- Keeps fingers and hoses off a short roller chain that lies open when the lifting bar above it is raised.
- Datum: the driven shaft's axis, in the chain's middle plane. "Front" is the side that must be covered.
- Chain: 17 wide, round two 62 mm sprockets. The second axis is 100 to the left and 15 lower. The chain reaches 35 from either axis.
- The driven sprocket's hub, 41 across, sticks out 24 to the front.
- Support: a 10 mm plate behind the chain, from 13 to 23 back, with its top 39 above the axis. It has M4 threads 17 and 57 to the right.
- Limits: lowered bar 45 above the axis; its rib from 28 back; a side wall 75 to the right; floor 71 below; a cylinder 18.5 to the front, from 28 to the right onward and down to 48 below the axis; a chain adjuster's screw 53 to the left, which reaches 16 to the front and 11.5 above the floor.
- 200 a year.

Top and front need covering, so one bend is enough. The hood is laser-cut from 2 mm DC01, bent once and zinc plated.

The top lies on the support, 39 mm above the axis. It clears the chain by about 4.6 mm and the lowered bar by 4 mm. Only its right part, from the axis outward, reaches back over the support, where two M4 screws hold it. The rest ends 2 mm short of the support's front face.

The front wall stands 16 mm before the chain's middle, 5.5 mm clear of its pins, and hangs to 12 mm above the floor. It is 214 mm wide and covers both sprockets, but for a notch.

The driven sprocket's hub comes through that wall. A notch of 46 mm, open at the bottom, leaves 2.5 mm round the hub, and the hood drops on from above with shaft and chain in place.

The notch alone lets fingers in: below the hub it is open, 46 mm wide and 38 mm high, just where the chain's lower run meets the sprocket. So a closing plate, of the same sheet and finish, lies on the front of the wall, from 40 mm left to 27 mm right of the axis and from the axis down to the hood's lower edge, hollowed to a radius of 23 mm round the hub. It ends 1 mm short of the cylinder, and goes in under the shaft, leaned forward. Two M4 x 6 screws, 32 mm left of the axis and 13 and 52 mm below it, in threads in the wall, hold it once the hood is on. Their ends come within 3.5 mm of the pins' plane, and the clip of the chain's closing link can stand 3.9 mm outside the pins. So one screw sits above the chain's lower run, which passes there from 28 to 40 mm below the axis, and the other below it.

The plate is a piece of its own, with 4.5 mm holes for these screws, and needs its own drawing. The model here is the hood alone, with the two threads in its wall. Only with the plate on does the hood keep fingers from the chain.

The model, in build123d:

```python
"""Chain hood. Keeps fingers and hoses from the aisle chain, which the raised bar would lay open. It stands on the aisle support.

The brief's datum lies at x = 283, y = -280, z = 125 here, and the front faces -Y."""

import math
from build123d import *

AISLE_Z = 94
AISLE_X = 283
AISLE_PAIR = 130
MODULE = 2
PINION_TEETH = 22
AISLE_TEETH = 50
SUPPORT_T = 10
AISLE_SUPPORT_Y = 257
HOOD_X, HOOD_FRONT, HOOD_Z0, HOOD_Z, HOOD_NOTCH, HOOD_LAP = (141, 355), -296, 66, 164, 46, 2  # over the aisle chain
HOOD_SCREWS = (300, 340)
PLATE_SCREWS = [(251, 112), (251, 73)]  # x and z, above and below the chain's lower run; the closing plate is a piece of its own
AISLE_SHAFT_Z = AISLE_Z + math.sqrt((MODULE * (PINION_TEETH + AISLE_TEETH) / 2) ** 2 - (AISLE_PAIR / 2) ** 2)
SHEET, BEND_R = 2, 2
CLEARANCE = {3: 3.4, 4: 4.5, 5: 5.5, 6: 6.6, 8: 9, 12: 13.5}
ADD, CUT = Mode.ADD, Mode.SUBTRACT
X = Vector(1, 0, 0)
Z = Vector(0, 0, 1)


def bend(plane, spans, angle, t=SHEET, r=BEND_R):
    """A bend toward -z that starts on the x axis of a sheet's outer face. Gives the outer face beyond it."""
    centre = plane.origin - plane.z_dir * (r + t)
    for a, b in spans:
        corners = [plane.from_local_coords(point) for point in ((a, 0, 0), (b, 0, 0), (b, 0, -t), (a, 0, -t))]
        revolve(Face(Wire.make_polygon(corners)), Axis(centre, -plane.x_dir), angle)
    out = plane.z_dir * math.cos(math.radians(angle)) + plane.y_dir * math.sin(math.radians(angle))
    return Plane(centre + out * (r + t), x_dir=plane.x_dir, z_dir=out)


def setback(angle, t=SHEET, r=BEND_R):
    return (r + t) * math.tan(math.radians(angle / 2))


def box_outline(x0, x1, y0, y1, mode=ADD):
    """A rectangle by its edges, inside a BuildSketch."""
    with Locations(((x0 + x1) / 2, (y0 + y1) / 2)):
        Rectangle(abs(x1 - x0), abs(y1 - y0), mode=mode)


back, (x0, x1) = setback(90), HOOD_X
with BuildPart() as hood:
    with BuildSketch(Plane.XY.offset(HOOD_Z)):
        box_outline(x0, x1, HOOD_FRONT + back, -AISLE_SUPPORT_Y - SUPPORT_T - HOOD_LAP)
        box_outline(AISLE_X, x1, HOOD_FRONT + back, HOOD_LAP - AISLE_SUPPORT_Y)
        with Locations(*[(x, -AISLE_SUPPORT_Y - SUPPORT_T / 2) for x in HOOD_SCREWS]):
            Circle(CLEARANCE[4] / 2, mode=CUT)
    extrude(amount=SHEET)
    top, drop = Plane((0, HOOD_FRONT + back, HOOD_Z + SHEET), x_dir=-X, z_dir=Z), HOOD_Z + SHEET - back
    with BuildSketch(bend(top, [(-x1, -x0)], 90)):
        box_outline(-x1, -x0, 0, drop - HOOD_Z0)
        with Locations((-AISLE_X, drop - HOOD_Z0)):  # over the sprocket's hub
            SlotCenterToCenter(2 * (AISLE_SHAFT_Z - HOOD_Z0), HOOD_NOTCH, rotation=90, mode=CUT)
        with Locations(*[(-x, drop - z) for x, z in PLATE_SCREWS]):  # M4, for the closing plate
            Circle(4 / 2, mode=CUT)
    extrude(amount=-SHEET)

result = hood.part
```
